Each drive wheel of the mower needs a core that joins its plastic rim to the gear shaft; with two wheels that makes 8,000 a year.

Measure along the axle, outward from the rim's middle. The shaft is stainless steel, 15 mm round, and 14.96 mm from z -19 up to a shoulder at z -13. From there it is a 12 mm hexagon, 0.05 undersize, to its end at z 8. An M6 bolt in the shaft's end, with a washer 18 across, holds the wheel on. The washer sits at z 9. A fixed seal housing ends at z -20.

The rim is moulded round this part, with a boss 31 mm across from z -13 to 9. Peak torque is 10 N m in both directions. The wheel also carries up to 80 N down and 80 N sideways. It runs in wet grass, and workshops must be able to pull the wheel off.

On a hexagon 21 mm long, 10 N m gives about 10,000 / (6 x 2.3 x 3.5 x 21) = 10 MPa on the flanks, reversing at every turn of the mower. A plastic socket would wear loose, so the core is 6061-T6 bar, turned to 24 mm and 27 mm long.

The first 5 mm of its bore are 15 mm round and centre on the shaft. The rest is a broached 12 mm hexagon. The step between them rests on the shaft's shoulder. The hub ends 1 mm beyond the shaft, so the washer clamps the hub and not the shaft's end. Left dry, the bare aluminium would corrode fast to the stainless shaft in wet grass, and then the wheel couldn't be pulled off. So the bore is coated with waterproof grease, free of copper and graphite, before the wheel goes on, and again each time it has been off. Any grease pushed into the thread in the shaft's end is cleaned out before the bolt goes in, since the bolt is held by thread lock.

Outside, a knurl carries the torque into the plastic. A groove 3 mm wide and 1.5 mm deep holds the rim endways: 80 N on its 106 mm² is under 1 MPa. At the groove, 3.6 mm of metal remain over the hexagon's corners. The inner end stops 2 mm short of the seal housing.

The part in FreeCAD (millimetres):

```python
"""Wheel hub. Knurled outside where the rim grips it; the knurl isn't drawn. It centres on the round of the shaft, and is clamped on its shoulder. Its bore is greased at each fitting."""

import math
import FreeCAD as App
import Part
from FreeCAD import Vector

LEAD_IN = 0.5
DISH_Z = 9
HEX = 12
HEX_END = -13
HUB_D, HUB_END, HUB_GROOVE_D, HUB_GROOVE = 24, -18, 21, (-4, -1)  # the metal hub that the rim is moulded over
GEAR_SHAFT_D = 15


def turned(*profile):
    """A profile (radius, z) revolved about z."""
    points = [Vector(x, 0, z) for x, z in profile]
    face = Part.Face(Part.makePolygon(points + points[:1]))
    return face.revolve(Vector(0, 0, 0), Vector(0, 0, 1), 360)


def hub_outside():
    (low, high), r = HUB_GROOVE, HUB_D / 2
    return turned((0, HUB_END), (r, HUB_END), (r, low), (HUB_GROOVE_D / 2, low), (HUB_GROOVE_D / 2, high), (r, high), (r, DISH_Z), (0, DISH_Z))


r = GEAR_SHAFT_D / 2
hub = hub_outside()
hub = hub.cut(turned((0, HUB_END), (r + LEAD_IN, HUB_END), (r, HUB_END + LEAD_IN), (r, HEX_END), (0, HEX_END)))

hex_r = HEX / 2 / math.cos(math.pi / 6)
corners = [Vector(hex_r * math.cos(i * math.pi / 3), hex_r * math.sin(i * math.pi / 3), HEX_END) for i in range(6)]
hexagon = Part.Face(Part.makePolygon(corners + corners[:1]))
hub = hub.cut(hexagon.extrude(Vector(0, 0, DISH_Z - HEX_END)))

result = hub
Part.show(result)
```
